- Drags the moving end of a cable chain along with the saddle of a laser cutter.
- Datum: the saddle plate's top (z = 0) and its rear edge (y = 0, y pointing backwards).
- Saddle: two M6 threads at y = -20, 30 apart across the machine.
- Chain end bracket: 100 wide in y, 60 long in x, seated at z = 93 and centred on y = 65. Its two M5 threads open downwards, 30 apart and in line with the M6 pair.
- A fixed wall stands at y = 127, along the travel.
- Loads, estimated: 50 N down at the bracket and 100 N along the travel when the saddle starts.
- 60 a year.

The bracket sits higher and further back than the saddle, so the arm is a Z: a foot on the plate, an upright and a shelf. I laser-cut it from 3 mm DC01 and fold it twice. It is 60 wide, the bracket's length.

The shelf's top is at 93, where the bracket seats. It ends at y = 115, flush with the bracket and 12 short of the fixed wall.

The weight acts 85 behind the foot's screws: 4.3 N m. Across the two 6.6 holes 47 mm of width is left, and the stress stays near 60 MPa. The starting pull twists the upright with 100 N x 65 mm, about 36 MPa of shear, and the bracket moves about 1 mm.

Both pairs of holes line up in x, and the shelf is open below for the M5 screws.

The part in build123d (millimetres):

```python
"""X tow arm. The saddle plate's top lies at z = 1260 here, and its rear edge at y = 590."""

from types import SimpleNamespace as Sizes
from build123d import *

BRACKET = 3
CLEAR = {3: 3.4, 4: 4.5, 5: 5.5, 6: 6.6, 8: 9, 10: 11, 12: 13.5, 16: 17.5, 24: 26}  # ISO 273 medium
GIRDER_TOP = 840
RAIL_30 = Sizes(w=28, h=26, waist=20.5, pitch=80, screw=8, hole=9, head=14, sink=12, top=45, gap=6, wide=60, long=97.4, steel=70, bx=40, by=40, deep=10)
RAIL_25 = Sizes(w=23, h=22, waist=16.6, pitch=60, screw=6, hole=7, head=11, sink=9, top=40, gap=5.5, wide=48, long=84, steel=58, bx=35, by=35, deep=8)
SEAT_FLOOR = GIRDER_TOP + 35
END_SEAT_Z = (SEAT_FLOOR + RAIL_30.top, 950)
BEAM_Z = (END_SEAT_Z[1], 1190)
BEAM_PAD = 5
PAD_TOP = BEAM_Z[1] + BEAM_PAD
X_TROUGH_Y = (590, 720)
SADDLE_BACK = 590
SADDLE_Z = (PAD_TOP + RAIL_25.top, 1260)
X_CHAIN = Sizes(r=200, w=100, h=45, fixed=535, moving=680)
SHOE_L = 60
SHOE_HOLES = (-45, -15)
X_CHAIN_Y, X_TOW_X = sum(X_TROUGH_Y) / 2, 80
X_ARM_SCREWS = [(35, 570), (65, 570)]
X, Y, Z = Vector(1, 0, 0), Vector(0, 1, 0), Vector(0, 0, 1)
CUT = Mode.SUBTRACT


def seats(spots, up):
    return [Plane(origin=spot, z_dir=up).location for spot in spots]


def across(axis, at):
    """The sketch plane across an axis: (y, z) across x, (x, z) across y, (x, y) across z."""
    return Plane.YZ.offset(at) if axis == X else Plane.XZ.offset(-at) if axis == Y else Plane.XY.offset(at)


def rods(d, length, spots, way, mode=Mode.ADD):
    with Locations(*seats(spots, way)):
        Cylinder(d / 2, length, align=(Align.CENTER, Align.CENTER, Align.MIN), mode=mode)


def holes(d, depth, spots, way):
    rods(d, depth, spots, way, CUT)


def folded(axis, span, line, t, radius=None):
    """Sheet along a line, with its thickness to the line's left, bent at this inside radius or at one thickness."""
    radius = radius or t
    points = [Vector(*p) for p in line]
    lefts = [Z.cross(b - a).normalized() for a, b in zip(points, points[1:])]
    turns = list(zip([lefts[0], *lefts], [*lefts, lefts[-1]]))
    back = [p + (a + b) * (t / (1 + a.dot(b))) for p, (a, b) in zip(points, turns)]
    with BuildSketch(across(axis, span[0])) as section:
        with BuildLine():
            Polyline(*points, *back[::-1], close=True)
        make_face()
        for p, q, (a, b) in list(zip(points, back, turns))[1:-1]:
            outer, inner = (p, q) if a.cross(b).Z > 0 else (q, p)
            fillet(section.vertices().sort_by_distance(inner)[0], radius)
            fillet(section.vertices().sort_by_distance(outer)[0], radius + t)
    extrude(section.sketch, amount=span[1] - span[0], dir=axis)


shelf = END_SEAT_Z[1] + 2 * X_CHAIN.r
with BuildPart() as arm:
    folded(X, (X_TOW_X - SHOE_L, X_TOW_X), [(SADDLE_BACK - 32, SADDLE_Z[1]), (SADDLE_BACK + 2, SADDLE_Z[1]), (SADDLE_BACK + 2, shelf), (X_CHAIN_Y + X_CHAIN.w / 2, shelf)], BRACKET)
    holes(CLEAR[6], BRACKET, [(x, y, SADDLE_Z[1]) for x, y in X_ARM_SCREWS], Z)
    holes(CLEAR[5], BRACKET, [(X_TOW_X + x, X_CHAIN_Y, shelf) for x in SHOE_HOLES], Z)

result = arm.part
```
